A router's carriage crosses the gantry and holds the vertical slide. Datum: the cross screw's axis at mid-width. Two 12 mm rods run 36 mm above and below it, each with two ball bushings 21 x 30 mm and a 6.4 mm spacer between them. The screw's nut is 16 mm across and 30 mm deep, with M4 flange screws 13 mm above and below; a 14 mm coupling intrudes 11 mm at the left stop. The carriage must travel 200 mm between stops 279 mm apart. The vertical screw is 36 mm in front, with 10 mm rods, screwed from below with M4, 23 mm to each side. Their slide is 58 mm tall over its bushings and moves 45 mm. Two flanged bearings, 15 mm across and 5 mm wide over their 1.2 mm flanges, take that screw's 220 N thrust at the bottom. The motor plate on top needs M4 threads 28 mm to each side, 9.5 mm before and 14 mm behind the screw. The screw's 14 mm coupling reaches 12 mm below that plate. Cables leave rearward. 2,000 a year.

Seen from the side, all the main features fit one outline: two barrels, a web, and a flange above and below. So the carriage is a single 6063-T6 extrusion, sawn 72 mm wide, which leaves 207 mm of travel. One piece also avoids bolted joints between the two sets of rods.

The barrels have 4 mm walls. Their bores are extruded undersize and finished to 21.01 mm, with a circlip groove at each end.

Between them a boss holds the nut in a stepped bore. It is milled back 16 mm at the left, so the 4 mm flange stops 1 mm short of the coupling.

The flanges stand 110 mm apart, enough for the slide and 50.8 mm of travel. The rods pass through the upper one and rest in 3 mm seats in the lower. That one is 8 mm thick and holds both bearings. At 220 N, 23 mm from its root, it sees 220 x 23 / 768 = 7 MPa.

A 4 mm tail at the back has an M4 thread for a cable clip.

CAD program (CadQuery, mm):

```python
"""Carriage."""

import math
import cadquery as cq

PITCH = {3: 0.5, 4: 0.7, 5: 0.8, 6: 1.0}
CLEAR = {3: 3.4, 4: 4.5, 5: 5.5, 6: 6.6}
LEAD_IN = 0.4
BUSH_D = 21
Z_ROD_D = 10
Z_ROD_SEAT = 3
BUSH_SEAT = BUSH_D + 0.01
GROOVE_D = 22
GROOVE_W = 1.1
GROOVE_LIP = 1.5
BUSH_SUNK = GROOVE_LIP + GROOVE_W
NUT_D = 16
NUT_HOLES = (-13, 13)
NUT_L, NUT_LIFT, SCREW_WAY = 30, 0.4, 12  # the nut's inner half is sprung against the bore's floor until the screw, once in, holds it 0.4 clear
NUT_DEPTH = NUT_L + NUT_LIFT
BEARING_D = 15
BEARING_SEAT = BEARING_D - 0.01  # M7
X_RODS = (-36, 36)
CARRIAGE_W = 72
BARREL_R, BARREL_LAND, BOSS_W, NUT_RECESS = 14.5, 0.3, 22, 16
WEB_FRONT, WEB_T = -16, 6
CARRIAGE_TOP, TOP_T, TOP_FRONT = 75, 7, -53
CARRIAGE_BOTTOM, BOTTOM_T, BOTTOM_FRONT = -50, 8, -47
TAIL_END, TAIL_TOP, TAIL_T = 43, 67, 4
Z_AXIS, Z_RODS, COUPLING_WAY = -36, (-23, 23), 18
Z_ROD_DEPTH = CARRIAGE_TOP - CARRIAGE_BOTTOM - BOTTOM_T + Z_ROD_SEAT
TAIL_CLIP = (-17, 37)
MOUNT_HOLES = [(x, y) for x in (-28, 28) for y in (-9.5, 14)]
NUT_TAP = 9

left = -CARRIAGE_W / 2
barrels = [(0, z) for z in X_RODS]


def across(x):
    """The machine's YZ plane at x."""
    return cq.Workplane("YZ", origin=(x, 0, 0))


def bore(d, depth, top, *spots):
    """Flat-bottomed holes, down from the height top."""
    return cq.Workplane("XY", origin=(0, 0, top)).pushPoints(spots).circle(d / 2).extrude(-depth)


def lead_in(body, d, *spots):
    """Break the rims of the holes of diameter d that are centred on the spots."""
    return body.edges("%CIRCLE").filter(
        lambda e: abs(e.radius() - d / 2) < 1e-3
        and any((e.Center() - cq.Vector(*spot)).Length < 0.01 for spot in spots)
    ).chamfer(LEAD_IN)


def core_depth(m, depth):
    return depth + 2 * PITCH[m]


def strip(y0, y1, z0, z1):
    return across(left).center((y0 + y1) / 2, (z0 + z1) / 2).rect(y1 - y0, z1 - z0).extrude(CARRIAGE_W)


def corners_at(body, *spots):
    return body.edges("|X").filter(
        lambda e: any(math.hypot(e.Center().y - y, e.Center().z - z) < 0.01 for y, z in spots)
    )


def carriage_body():
    """Two barrels and the nut's boss on a web, two flanges for the Z rods, and a tail for the cables."""
    web_rear, under_top, over_bottom = WEB_FRONT + WEB_T, CARRIAGE_TOP - TOP_T, CARRIAGE_BOTTOM + BOTTOM_T
    body = (
        strip(-BOSS_W / 2, BOSS_W / 2, *X_RODS)
        .union(across(left).pushPoints(barrels).circle(BARREL_R).extrude(CARRIAGE_W))
        .union(strip(WEB_FRONT, web_rear, X_RODS[1], CARRIAGE_TOP))
        .union(strip(WEB_FRONT, 0, X_RODS[1] - 6, X_RODS[1]))
        .union(strip(TOP_FRONT, WEB_FRONT, under_top, CARRIAGE_TOP))
        .union(strip(web_rear, TAIL_END, TAIL_TOP - TAIL_T, TAIL_TOP))
        .union(strip(BOTTOM_FRONT, 0, CARRIAGE_BOTTOM, over_bottom))
    )
    body = corners_at(body, (WEB_FRONT, under_top), (web_rear, TAIL_TOP), (web_rear, TAIL_TOP - TAIL_T), (WEB_FRONT, X_RODS[1] - 6)).fillet(2)
    body = corners_at(body, (BOTTOM_FRONT, CARRIAGE_BOTTOM), (TOP_FRONT, under_top)).chamfer(1.5)
    return (
        body
        .cut(across(left).pushPoints(barrels).circle(BUSH_SEAT / 2).extrude(CARRIAGE_W))
        .cut(across(left).circle(SCREW_WAY / 2).extrude(CARRIAGE_W))
    )


def nut_recess():
    """The boss between the barrels, milled back for the nut's flange and the coupling."""
    return (
        across(left).rect(BOSS_W, X_RODS[1] - X_RODS[0]).extrude(NUT_RECESS)
        .cut(across(left).pushPoints(barrels).circle(BARREL_R + BARREL_LAND).extrude(NUT_RECESS))
    )


carriage = carriage_body().cut(nut_recess())

# The ends of the bushings' bores, with the grooves for their circlips
for x in (left + GROOVE_LIP, -left - BUSH_SUNK):
    carriage = carriage.cut(across(x).pushPoints(barrels).circle(GROOVE_D / 2).extrude(GROOVE_W))
carriage = lead_in(carriage, BUSH_SEAT, *[(x, 0, z) for x in (left, -left) for z in X_RODS])

# The nut's bore, and its blind metric threads with their deeper core holes
nut_face = left + NUT_RECESS
nut_holes = [(0, z) for z in NUT_HOLES]
carriage = (
    carriage
    .cut(across(nut_face).circle(NUT_D / 2).extrude(NUT_DEPTH))
    .cut(across(nut_face).pushPoints(nut_holes).circle(4 / 2).extrude(NUT_TAP))
    .cut(across(nut_face).pushPoints(nut_holes).circle((4 - PITCH[4]) / 2).extrude(core_depth(4, NUT_TAP)))
)
carriage = lead_in(carriage, NUT_D, (nut_face, 0, 0))

# The Z rods, the coupling and the bearing
z_rods = [(x, Z_AXIS) for x in Z_RODS]
carriage = (
    carriage
    .cut(bore(Z_ROD_D, Z_ROD_DEPTH, CARRIAGE_TOP, *z_rods))
    .cut(bore(CLEAR[4], CARRIAGE_TOP - CARRIAGE_BOTTOM, CARRIAGE_TOP, *z_rods))
    .cut(bore(COUPLING_WAY, TOP_T, CARRIAGE_TOP, (0, Z_AXIS)))
    .cut(bore(BEARING_SEAT, BOTTOM_T, CARRIAGE_BOTTOM + BOTTOM_T, (0, Z_AXIS)))
)
carriage = lead_in(carriage, Z_ROD_D, *[(x, Z_AXIS, CARRIAGE_TOP) for x in Z_RODS])
carriage = lead_in(carriage, BEARING_SEAT, (0, Z_AXIS, CARRIAGE_BOTTOM + BOTTOM_T), (0, Z_AXIS, CARRIAGE_BOTTOM))

# The mounting holes and the tail's clip
carriage = (
    carriage
    .cut(bore(4, TOP_T, CARRIAGE_TOP, *[(x, Z_AXIS + y) for x, y in MOUNT_HOLES]))
    .cut(bore(4, TAIL_T, TAIL_TOP, TAIL_CLIP))
)

result = carriage
```
